A hand opening in the sloping nose of a bomb-disposal robot needs a lid. Mechanics open it only to reach a pivot pin behind it.

Take the middle of the opening as datum. The opening is 112 x 68 mm with 8 mm corners. The nose wall is 5 mm aluminium with M3 threads right through it at (±62, ±40), and it is flat for 150 x 100 mm round the datum. The screws are set in thread locker, which also seals their threads. A foam gasket, 3 mm thick and 12 mm wide all round, lies between and must be squeezed to 2 mm. A rating plate of 56 x 34 mm is glued on the outside.

The joint must keep out a water jet (IP65) and take knocks from branches. Twelve are needed a year.

A flat plate is enough, since the wall is flat and the gasket does the sealing. I make it 136 x 92 mm, which covers the opening by 12 mm all round, the full width of the foam, and stays inside the flat part of the nose.

It is laser-cut from 3 mm 5052-H32 sheet, with no bends and no tool to pay for, and painted. The four 3.4 mm holes stand 6 mm from the edges, in the middle of the gasket's width, so the screws press straight down on the foam. The longest span between screws is 124 mm. Over it even a soft closed-cell foam, which pushes back with about 0.03 N/mm² at 2 mm, bows a 2 mm plate by some 0.4 mm, so midway the foam is squeezed only to 2.4 mm, and misses the 2 mm that the joint needs. Hence the 3 mm sheet: it bows by about 0.14 mm, which leaves the foam at about 2.14 mm midway, and that is less than the foam sheet's own thickness varies. Corners have a 5 mm radius, so that they don't catch gloves or cables.

The middle stays plain, with room for the rating plate.

CAD program (FreeCAD, mm):

```python
"""Hatch. z = 0 is its inner face, which lies on the squeezed gasket, 2 mm out from the nose wall."""

import FreeCAD as App
import Part
from FreeCAD import Vector

HATCH = (136, 92)
HATCH_T = 3  # stiff enough to keep the foam squeezed midway between the screws
HATCH_SCREWS = [(x, y) for x in (-62, 62) for y in (-40, 40)]
CLEAR = {2.5: 2.9, 3: 3.4, 4: 4.5, 5: 5.5, 6: 6.6, 8: 9, 10: 11}  # ISO 273


def oblong(width, height, r, thickness):
    """A centred plate with rounded corners, standing on z = 0."""
    box = Part.makeBox(width, height, thickness, Vector(-width / 2, -height / 2, 0))
    corners = [e for e in box.Edges if e.BoundBox.ZLength > thickness / 2]
    return box.makeFillet(r, corners)


def holes(d, depth, places):
    """The cylinders of holes that go up from z = 0 at each place."""
    return [Part.makeCylinder(d / 2, depth, Vector(x, y, 0)) for x, y in places]


button = False

part = oblong(*HATCH, 5, HATCH_T)
part = part.cut(holes(CLEAR[3], HATCH_T, HATCH_SCREWS))
if button:
    part = part.cut(holes(16.2, HATCH_T, [(0, 0)]))  # IEC 60947 panel hole, 16 mm

result = part
Part.show(result)
```
